This piece locates the M8 bolt of a hand-worked frame lock in a slotted aluminium profile and takes the clamping force onto the profile's face. The slot has an 8.2 mm mouth, lips 2 mm thick and a channel 16.5 wide and 12 deep from the face; the piece must not turn or lift out. The bolt has a 7.5 mm shank, is threaded M8 at the top, and slides and turns on the slot's centreline. A steel ring, 13 mm inside and 17.5 outside, comes down to 7.5 mm above the face and presses with 0.9 kN for weeks, 1.6 kN briefly. A return spring 12.4 mm in diameter stands round the bolt and needs 8.1 mm of length then, 1.6 of it inside the ring. Fitters want to add a 3 mm screw, driven past a 22 mm knob hub on the bolt's axis. It works in damp tents, and we need 30,000 a year.

The slot can do the holding. A 13 mm foot lies in the channel, and a 7.9 mm neck, 2.4 high, stands between the 2 mm lips. Above them an 18.5 mm cup bears flat on the face.

ABS doesn't corrode and moulds in one shot. The ring loads 108 mm² of rim, so 900 N gives 8.3 MPa, under the 10.5 I allow for standing load. It will still creep a little.

The cup is 6.5 deep with a 13 mm bore, which leaves the spring about 0.5 mm of play. The 8.2 bolt bore lets the M8 thread through. It is wider than the neck, so it breaks out at both sides; 3.8 mm windows there remove the feather edges.

The arm's 3.2 mm screw hole is 15.2 from the axis, and its edge clears the knob's hub by 2.6. Two side slides form the grooves. Their upper faces have no draft, because the cup bears there. Pockets from below leave roofs of about 2 mm at the thinnest.

The model, in FreeCAD:

```python
"""Guide block. Z is the bolt's axis; z = 0 is the foot's underside, and the profile's face lies at ARM_H, 7.5 mm above it."""

import FreeCAD as App
import Part
from FreeCAD import Vector
import math

DRAFT = 1
PIN_DRAFT = 0.5
WALL, CORE_R, FLOOR_R = 2, 0.7, 0.5  # where the mouldings are cored from below
SLOT_W = 8.2
SLOT_LIP = 2
CUP_D, CUP_H, CUP_BORE = 18.5, 7.5, 13
CUP_DEPTH, GUIDE_D = 6.5, 8.2
FOOT_W, FOOT_H, FOOT_R, ARM = 13, 5.1, 1, 12  # slides in the profile's channel
NECK_W, NECK_H = SLOT_W - 0.3, SLOT_LIP + 0.4  # slides between the slot's lips
FIX_D, FIX_X = 3.2, 15.2
WINDOW_W = 3.8  # where the bore breaks through the neck; widened to leave no feather edge
CORE_X, FOOT_CORE_L = 6, 12  # pocket under the foot
NECK_CORES = ((-9, 5), (6.7, 1.5))  # middle and length of the pockets under the neck
ARM_H = FOOT_H + NECK_H
BLOCK_H = ARM_H + CUP_H
FLOOR_H = BLOCK_H - CUP_DEPTH


def outline(plan, inset, z):
    """A plan's wire at z, moved inwards by the inset.

    A plan lists its arcs anticlockwise as (x, y, radius, first, last), with lines between them.
    The angles are those of the outward normal; a hollow arc has a negative radius.
    """
    arcs = []
    for x, y, radius, first, last in plan:
        points = []
        for angle in (first, (first + last) / 2, last):
            a = math.radians(angle)
            r = radius - inset
            points.append(Vector(x + r * math.cos(a), y + r * math.sin(a), z))
        arcs.append(points)
    edges = []
    for arc, following in zip(arcs, arcs[1:] + arcs[:1]):
        edges.append(Part.Arc(*arc).toShape())
        if (following[0] - arc[2]).Length > 1e-6:
            edges.append(Part.makeLine(arc[2], following[0]))
    return Part.Wire(edges)


def drafted(plan, height, radius, z=0):
    """A plan extruded up or down from z, narrowing by the draft, its far edge rounded."""
    far = z + height
    inset = abs(height) * math.tan(math.radians(DRAFT))
    body = Part.makeLoft([outline(plan, 0, z), outline(plan, inset, far)], True, True)
    rim = [e for e in body.Edges if all(abs(v.Z - far) < 1e-5 for v in e.Vertexes)]
    return body.makeFillet(radius, rim)


def guide_bore():
    """The block's bore, narrowest at the floor of the cup."""
    spread = FLOOR_H * math.tan(math.radians(PIN_DRAFT))
    return Part.makeCone(GUIDE_D / 2 + spread, GUIDE_D / 2, FLOOR_H)


def lip_groove(reach):
    """The room for one lip of the profile, on the +y side: flat above, where the cup bears, with all the draft below."""
    fall = (reach - NECK_W / 2) * math.tan(math.radians(2 * DRAFT))
    section = Part.makePolygon([
        Vector(-reach, NECK_W / 2, FOOT_H),
        Vector(-reach, reach, FOOT_H - fall),
        Vector(-reach, reach, ARM_H),
        Vector(-reach, NECK_W / 2, ARM_H),
        Vector(-reach, NECK_W / 2, FOOT_H),
    ])
    return Part.Face(section).extrude(Vector(2 * reach, 0, 0))


# the foot's corners are rounded between its round ends and its straight sides
corner_r = 2 * FOOT_R
corner_y = FOOT_W / 2 - corner_r
corner_x = math.sqrt((CUP_D / 2 - corner_r) ** 2 - corner_y ** 2)
swing = math.degrees(math.atan2(corner_y, corner_x))
plan = [
    (0, 0, CUP_D / 2, -swing, swing),
    (corner_x, corner_y, corner_r, swing, 90),
    (-ARM - corner_x, corner_y, corner_r, 90, 180 - swing),
    (-ARM, 0, CUP_D / 2, 180 - swing, 180 + swing),
    (-ARM - corner_x, -corner_y, corner_r, 180 + swing, 270),
    (corner_x, -corner_y, corner_r, 270, 360 - swing),
]
cup = Part.makeCone(
    CUP_D / 2, CUP_D / 2 - CUP_H * math.tan(math.radians(DRAFT)), CUP_H, Vector(0, 0, ARM_H)
)
cup_bore = Part.makeCone(
    CUP_BORE / 2 - CUP_DEPTH * math.tan(math.radians(PIN_DRAFT)),
    CUP_BORE / 2,
    CUP_DEPTH,
    Vector(0, 0, FLOOR_H),
)
fix_hole = Part.makeCone(
    FIX_D / 2 + ARM_H * math.tan(math.radians(PIN_DRAFT)), FIX_D / 2, ARM_H, Vector(-FIX_X, 0, 0)
)
groove = lip_groove(ARM + CUP_D)
window = Part.makeBox(WINDOW_W, NECK_W, NECK_H, Vector(-WINDOW_W / 2, -NECK_W / 2, FOOT_H))

block = (
    drafted(plan, -ARM_H, FOOT_R, z=ARM_H)
    .fuse(cup)
    .cut(cup_bore)
    .cut(guide_bore())
    .cut(fix_hole)
    .cut(groove)
    .cut(groove.mirror(Vector(0, 0, 0), Vector(0, 1, 0)))
    .cut(window)
)

# the pocket runs round a boss of radius FIX_D about the fixing hole, open to the pocket's end
left = -CORE_X - FOOT_CORE_L + CORE_R
right = -CORE_X - CORE_R
side = FOOT_W / 2 - WALL - CORE_R
tip_y = math.sqrt((FIX_D + CORE_R) ** 2 - (left + FIX_X) ** 2)
lean = math.degrees(math.atan2(tip_y, -FIX_X - left))
foot_core = [
    (right, -side, CORE_R, -90, 0),
    (right, side, CORE_R, 0, 90),
    (left, side, CORE_R, 90, 180),
    (left, tip_y, CORE_R, 180, 360 - lean),
    (-FIX_X, 0, -FIX_D, 360 - lean, lean),
    (left, -tip_y, CORE_R, lean, 180),
    (left, -side, CORE_R, 180, 270),
]
block = block.cut(drafted(foot_core, FOOT_H - WALL, FLOOR_R))

for x, length in NECK_CORES:
    dx = length / 2 - CORE_R
    dy = NECK_W / 2 - WALL - CORE_R
    neck_core = [
        (x + dx, -dy, CORE_R, -90, 0),
        (x + dx, dy, CORE_R, 0, 90),
        (x - dx, dy, CORE_R, 90, 180),
        (x - dx, -dy, CORE_R, 180, 270),
    ]
    block = block.cut(drafted(neck_core, ARM_H - WALL, FLOOR_R))

result = block.removeSplitter()
Part.show(result)
```
